Inside each tail control surface of a drone, three ribs join a hollow plastic profile to the tube on which it turns. Design the rib, one pattern for all places. Datum: the hinge axis.
- The profile's hollow has a round nose of 8 mm radius about the axis. Its flanks run straight back from there, closing in by 5.4° each, until the hollow is 1.2 mm high, 78.6 mm behind the axis.
- The rib goes in from the profile's open end, up to 290 mm deep, and stays fast in it.
- The hinge tube is carbon, 8 mm across and fixed. The surface swings ±25° on it without grease, and the tube is pushed through all three ribs from one end.
- The servo can load one rib with about 100 N across the tube.
- 360 a year.

The rib is bearing and stiffener in one, so its material has to run dry on carbon. I print it in PA12 powder.

The outline is the hollow's own, drawn in by 0.12 mm at the nose and along the flanks. That lets the rib slide 290 mm down the profile and leaves a film for the adhesive. It fills the section from the nose almost to the rear end, 77.4 mm behind the axis, so it also keeps the flanks from caving in.

A thickness of 6 mm gives the bearing its length, 5.2 mm between the chamfers: 100 N over 5.2 × 8 mm is 2.4 MPa. The bore is 8.25 mm. With three ribs on one tube, that play takes up small errors in line. Both mouths have a 0.4 mm chamfer to lead the tube in, so it doesn't matter which way round the rib is fitted.

The part in build123d (millimetres):

```python
"""Ruddervator rib."""

import math
from build123d import *

TRAILING_EDGE = 2  # its thickness
RUDDER_CHORD = 85
RUDDER_NOSE = 9
HINGE_D = 8
PROFILE_WALL = 1
HINGE_BORE = HINGE_D + 0.25
X = Vector(1, 0, 0)
ADD = Mode.ADD
CUT = Mode.SUBTRACT


def sin(degrees):
    return math.sin(math.radians(degrees))


def cos(degrees):
    return math.cos(math.radians(degrees))


def boss(starts, way, d, length, mode=ADD):
    """A cylinder from one point, or from each of a list of points."""
    add([Solid.make_cylinder(d / 2, length, Plane(Vector(p), z_dir=Vector(way))) for p in (starts if isinstance(starts, list) else [starts])], mode=mode)


def bore(starts, way, d, length, lead_in=0):
    boss(starts, way, d, length, CUT)
    if lead_in:
        add([Solid.make_cone(d / 2 + lead_in, d / 2, lead_in, Plane(Vector(p), z_dir=Vector(way))) for p in (starts if isinstance(starts, list) else [starts])], mode=CUT)


def surface_face(chord, nose, inset=0):
    """A round nose on the hinge and straight flanks to the trailing edge, or the void so far inside."""
    flank = math.degrees(math.asin((nose - TRAILING_EDGE / 2) / chord))
    r = nose - inset
    end = (r - 0.6 * cos(flank)) / sin(flank) if inset else chord
    with BuildSketch() as section:
        with BuildLine():
            arc = ThreePointArc((r * sin(flank), r * cos(flank)), (-r, 0), (r * sin(flank), -r * cos(flank)))
            tail = (r - end * sin(flank)) / cos(flank)
            Polyline(arc @ 1, (end, -tail), (end, tail), arc @ 0)
        make_face()
    return section.sketch.face()


SURFACE_RIB_T = 6
chord = RUDDER_CHORD
nose = RUDDER_NOSE

with BuildPart() as rib:
    with BuildSketch(Plane.YZ):
        add(surface_face(chord, nose, PROFILE_WALL + 0.12))
    extrude(amount=SURFACE_RIB_T / 2, both=True)
    for side in (1, -1):
        bore((side * SURFACE_RIB_T / 2, 0, 0), -side * X, HINGE_BORE, SURFACE_RIB_T, 0.4)

result = rib.part
```
